Users of a plate reader change filter sets by drawing a cartridge out of a bay. This bracket is the cartridge's frame: it carries the filter wheel and slides in the bay.

Datum: the bay's mouth for depth, its solid side wall for x, its mid-height for z.

- Bay: 68 mm high, 26 mm wide. A groove in its side wall, 8 mm wide and 2.5 mm deep, runs at mid-height from the mouth to depth 46 and takes the head of the axle's screw.
- Wheel: 62 mm over its teeth, occupying x = 3 to 20, on an axle at depth 40 fixed by an M3 screw. It meshes with a pinion, 22 mm over its teeth, at depth 80 in the bay.
- Front plate: closes the mouth from outside, with M3 threads at x = 12, z = ±18.
- A fixed guide fills x above 20.3 between z = ±17.5, from depth 1.
- Light passes at depth 24 through 16 mm openings in the wheel. Users push filters out there with a finger.
- Loaded cartridge: about 250 g. 800 a year.

The bracket must slide straight and put the wheel in mesh each time. It is a U of 2 mm steel, 67.4 mm high, whose web and two flanges run 0.3 mm from the bay's faces and so guide it. The wheel turns inside the U with 0.7 mm to the web and to each flange, but whole bends, of 2 mm inside radius, would leave its teeth only 0.16 mm. Bent sheet varies by more, so they could rub. A window 20 mm long, centred on the axle's depth, therefore takes each bend away where the teeth pass, and they keep 0.7 mm there too. At the window's ends the tips stand √(31² − 10²) = 29.3 mm from mid-height, and the bends start only at 29.7 mm. Each flange still hangs on 24 mm of bend before the window and 12 mm behind it.

A third flange at the front takes the front plate. The axle hole is 40 mm behind that flange's outer face, so when the plate seats on the bay the gears stand 40 mm apart, as 30 mm and 10 mm pitch radii need. The flange ends at x = 19, clear of the fixed guide.

The long flanges start 6 mm back and the front one is only 52 mm high, so the bends never meet at a corner. The U ends at depth 62, 7 mm before the pinion.

A 20 mm hole at the beam leaves the filter's opening free for light and a finger.

Laser cutting and bending need no special tooling at 800 a year. Black zinc limits rust and reflections.

CAD program (FreeCAD, mm):

```python
"""Cartridge. The bay's side wall, x = 0 in the brief, lies at x = 6 here; y is the depth."""

import math

import FreeCAD as App
import Part
from FreeCAD import Vector

X, Y, Z = Vector(1, 0, 0), Vector(0, 1, 0), Vector(0, 0, 1)
SIDES = (-1, 1)
CLEAR = {2.5: 2.9, 3: 3.4, 4: 4.5, 5: 5.5}  # clearance holes
WHEEL_T = 17
FILTER_R = 16
BAY_WALL = (-8, 6)
BAY_OPEN = 32
AXLE_Y = 40
GEAR_X = 9
BAY_INNER = 34
CARTRIDGE_T = 2
PLAY = 0.3
FRONT_SCREWS = [(18, s * 18) for s in SIDES]

BEAM_Y = AXLE_Y - FILTER_R


def holes(points, d, depth, way):
    return [Part.makeCylinder(d / 2, depth, p, way) for p in points]


def rounded(points, r):
    """Edges along the points, with the right-angled corners between them rounded to r."""
    edges, start = [], points[0]
    for a, p, b in zip(points, points[1:], points[2:]):
        u, v = (a - p).normalize(), (b - p).normalize()
        first, last = p + u * r, p + v * r
        middle = p + (u + v) * (r * (1 - math.sqrt(0.5)))
        edges.append(Part.LineSegment(start, first).toShape())
        edges.append(Part.Arc(first, middle, last).toShape())
        start = last
    edges.append(Part.LineSegment(start, points[-1]).toShape())
    return edges


def strip(outer, way, length, t):
    """Bent sheet: outer holds the corners of its outer face, anticlockwise about way; the inside radius is t."""
    left = [way.cross(b - a).normalize() for a, b in zip(outer, outer[1:])]
    inner = [p + (a + b) * (t / (1 + a.dot(b))) for p, a, b in zip(outer, left[:1] + left, left + left[-1:])]
    section = rounded(outer, 2 * t)
    section.append(Part.LineSegment(outer[-1], inner[-1]).toShape())
    section += rounded(inner[::-1], t)
    section.append(Part.LineSegment(inner[0], outer[0]).toShape())
    return Part.Face(Part.Wire(section)).extrude(way * length)


t, web, half = CARTRIDGE_T, BAY_WALL[1] + PLAY, BAY_INNER - PLAY
channel = [(BAY_OPEN - PLAY, half), (web, half), (web, -half), (BAY_OPEN - PLAY, -half)]
front = [(web, 12), (web, 0), (GEAR_X + WHEEL_T - 1, 0)]

bracket = strip([Vector(x, 62, z) for x, z in channel], -Y, 62 - 3 * t, t)
bracket = bracket.fuse(strip([Vector(x, y, -26) for x, y in front], Z, 52, t)).removeSplitter()

cutters = holes([Vector(x, 0, z) for x, z in FRONT_SCREWS], CLEAR[3], t, Y)
cutters += holes([Vector(web, AXLE_Y, 0)], CLEAR[3], t, X)
cutters += holes([Vector(web, BEAM_Y, 0)], 20, t, X)  # a finger pushes the filter out through it
cutters += [Part.makeBox(6, 20, 6, Vector(web - 1, AXLE_Y - 10, s * (half - t) - 3)) for s in SIDES]  # windows in the bends, where the wheel's teeth pass

result = bracket.cut(cutters)
Part.show(result)
```
